- One of two folding blades on a drone's rotor that turns clockwise, seen from above.
- Datum: the blade's pivot axis, 22.5 mm from the rotor shaft.
- Rotor: 530 mm across at most; the next rotor's shaft is 558 mm away.
- Pivot: a bronze bush, 8 x 10 x 4 mm, is pressed into the blade and turns on an 8 mm post.
- The hub leaves 4.5 mm of height between washers. Its centre block stands 11.3 mm from the pivot and must stop the blade just past square, either way.
- Speed: 3,200 rpm in loaded hover, 4,200 rpm at most. Each blade then lifts 17.5 N and pulls on its pivot with about 560 N.
- Rain, dust, -20 to 45 °C.
- 600 a year, at a low unit cost.

At 600 a year a two-plate mould pays, and it repeats shape and balance from blade to blade. I choose PA6 with 30% glass: stiffer than plain nylon, and far cheaper than hand-laid carbon, though softer than that.

The root is 4.3 mm thick and 22 mm wide. Its 9.95 mm hole grips the 10 mm bush. The pull puts 560/(10 x 4) = 14 MPa behind the bush and 560/(12 x 4.3) = 11 MPa beside it. The flanks lie 11 mm from the pivot, so they clear the hub's block by 0.3 mm when square and meet it just beyond.

The tip lies 236 mm out; with its sweep the rotor measures 518.5 mm. In plan the blade is widest, 42 mm, at 70 mm from the pivot, where the pitch is about 18°; at 214 mm they are 26 mm and 9°. Thickness falls from 4.2 mm near the root to 2 mm there. Edges stay near 1 mm so that the mould fills. The blade rises by 2° and ends in a small swept winglet.

The part in CadQuery (millimetres):

```python
"""Clockwise blade."""

import math
import cadquery as cq

BLADE_ROOT_R = 11
BLADE_ROOT_T = 4.3
BUSH_D = 10
BUSH_TIGHT = 0.05
BLADE_ROWS = [
    (12, BLADE_ROOT_R, 0, -BLADE_ROOT_R, 0, BLADE_ROOT_T, 0, BLADE_ROOT_T, BLADE_ROOT_T),
    (29, 11, 0.8, -21, -3, 4.2, 0.5, 2, 1.8),
    (48, 11, 2.4, -28.5, -8, 3.8, 1.4, 1.2, 1),
    (70, 11, 3.6, -31, -10, 3.4, 1.9, 1, 0.9),
    (94, 11, 3.4, -28, -8.6, 3.1, 1.8, 1, 0.9),
    (118, 11, 2.7, -23.5, -6.5, 2.8, 1.6, 1, 0.9),
    (142, 11, 2.2, -19, -4.8, 2.6, 1.4, 1, 0.9),
    (166, 11, 1.9, -16.3, -3.7, 2.4, 1.3, 1, 0.9),
    (190, 11, 1.7, -15.3, -3.1, 2.2, 1.2, 1, 0.9),
    (214, 11, 1.5, -15.3, -2.7, 2, 1.1, 1, 0.9),
]
WINGLET_TIP = (236, -14, 5, -20, 4.2, 1.3, 0.1, 1, 0.9)
CONING = 2
CHORD_STEPS = (0, 0.05, 0.15, 0.3, 0.5, 0.75, 1)


def tan(degrees):
    return math.tan(math.radians(degrees))


def blade_curve(row, side):
    """The upper (1) or lower (-1) face of a blade's section, from the leading edge back."""
    x, y0, z0, y1, z1, thick, camber, nose, tail = row
    points, rise = [], (x - BLADE_ROWS[0][0]) * tan(CONING)
    for u in CHORD_STEPS:
        edge = nose + (tail - nose) * u
        half = (edge + (thick - edge) * 2.6 * math.sqrt(u) * (1 - u)) / 2
        points.append(cq.Vector(x, y0 + (y1 - y0) * u, rise + z0 + (z1 - z0) * u + 4 * camber * u * (1 - u) + side * half))
    return cq.Edge.makeSpline(points, parameters=list(CHORD_STEPS))


def blade_section(row):
    upper, lower = blade_curve(row, 1), blade_curve(row, -1)
    return cq.Wire.assembleEdges([
        upper,
        cq.Edge.makeLine(upper.endPoint(), lower.endPoint()),
        lower,
        cq.Edge.makeLine(lower.startPoint(), upper.startPoint()),
    ])


def blade():
    root = (
        cq.Workplane("XY")
        .moveTo(0, -BLADE_ROOT_R)
        .lineTo(BLADE_ROWS[0][0], -BLADE_ROOT_R)
        .lineTo(BLADE_ROWS[0][0], BLADE_ROOT_R)
        .lineTo(0, BLADE_ROOT_R)
        .threePointArc((-BLADE_ROOT_R, 0), (0, -BLADE_ROOT_R))
        .close()
        .moveTo(0, 0)
        .circle((BUSH_D - BUSH_TIGHT) / 2)
        .extrude(BLADE_ROOT_T / 2, both=True)
    )
    wing = cq.Solid.makeLoft([blade_section(row) for row in BLADE_ROWS])
    winglet = cq.Solid.makeLoft([blade_section(row) for row in (BLADE_ROWS[-1], WINGLET_TIP)], True)
    return root.union(wing).union(winglet)


result = blade().mirror("XZ")
```
